- Closes both ends of a vacuum robot's brush roller; one mould should serve for both.
- The roller is an aluminium tube, 20 outside and 18 inside, in a rubber sleeve of 23.2 mm. Bristle strips slide into channels in the sleeve, up to radius 13.8, and must not creep out.
- Driven end: a peg 8 mm across with two flats 6 apart enters by 4.3 mm: 2.5 mm at full size, then a nose of 1.8 mm that tapers by 20° a side. Torque 0.05 N·m, peak 0.18. To come out for cleaning, the roller tilts 12° on this peg.
- At this end a 3 mm pin crosses the tube, 16.3 mm from the roller's end face.
- Idle end: a headed 3 mm pin, 20 long, stands out by 5.8 mm and turns in a bearing.
- 1,000 rpm; hair, grit and damp.

One shape has to take a flatted peg at one end of the roller and a round pin at the other, so I put both seats in line. First comes a socket with flats, 5.2 mm deep, then a 2.97 mm hole that grips the idle pin. Each end uses its own and ignores the other.

The socket is about 0.5 mm wider than the peg, which, together with the peg's tapered nose, lets the roller tilt off it; a peg at full size all the way in would jam at about 6°. Torque doesn't rely on the press fit: a notch 3.2 mm wide in the inner end straddles the cross pin.

The plug is 18 mm long. Only the 3 mm next to its flange are oversize, at 18.09 mm, so it presses in easily and still sits tight. The rest guides. The flange, 27.2 mm across, covers all but the outermost 0.2 mm of the bristle channels; its outer face slopes back toward the edge.

It is moulded in acetal, with walls of about 1.5 mm round a hollow.

CAD program (CadQuery, mm):

```python
"""Roller plug. Either end of the roller: it takes the gear's two flats and the tube's cross pin, or the idle end's pin."""

import cadquery as cq

DRAFT, DEEP_DRAFT = 1, 0.6
WALL, THIN = 2, 1.8
PIN_D = 3
PRESS = 0.03
PLAY = 0.2
STUB_D, STUB_FLATS = 8, 6
TUBE_D = 20
TUBE_WALL = 1
SLEEVE_WALL = 1.6
PLUG_L, PLUG_FLANGE, PLUG_GRIP, PLUG_HUB, PLUG_SOCKET, CROSS_PIN_Z = 18, 3, 0.09, 14, 5.2, 16.3
PEG_PLAY = 0.45

SLEEVE_R = TUBE_D / 2 + SLEEVE_WALL

r, end = TUBE_D / 2 - TUBE_WALL + PLUG_GRIP / 2, PLUG_L
plug = (
    cq.Workplane("XZ")
    .polyline([
        (0, 0), (5.8, 0), (SLEEVE_R + 2, PLUG_FLANGE / 2), (SLEEVE_R + 2, PLUG_FLANGE), (r, PLUG_FLANGE),
        (r, PLUG_FLANGE + 3), (r - 0.1, PLUG_FLANGE + 3), (r - 0.25, end),
        (r - 1.6, end), (r - 1.8, WALL + 0.5), (5.8, WALL + 0.5), (5.6, PLUG_SOCKET + THIN),
        (3.35, PLUG_SOCKET + THIN), (3.2, PLUG_HUB), (0, PLUG_HUB),
    ])
    .close()
    .revolve(360, (0, 0), (0, 1))
)

flatted = (
    cq.Sketch()
    .circle((STUB_D + PEG_PLAY) / 2)
    .rect(STUB_FLATS + PEG_PLAY, STUB_D + PEG_PLAY, mode="i")
)
socket = cq.Workplane("XY").placeSketch(flatted).extrude(PLUG_SOCKET, taper=DEEP_DRAFT)

pin_hole = (
    cq.Workplane("XY", origin=(0, 0, PLUG_SOCKET))
    .circle((PIN_D - PRESS) / 2)
    .extrude(PLUG_HUB - PLUG_SOCKET)
)

cross_slot = (
    cq.Workplane("XY", origin=(0, 0, end))
    .rect(TUBE_D + 2, PIN_D + PLAY)
    .extrude(CROSS_PIN_Z - PIN_D / 2 - 0.4 - end, taper=DRAFT)
)

result = plug.cut(socket).cut(pin_hole).cut(cross_slot)
```
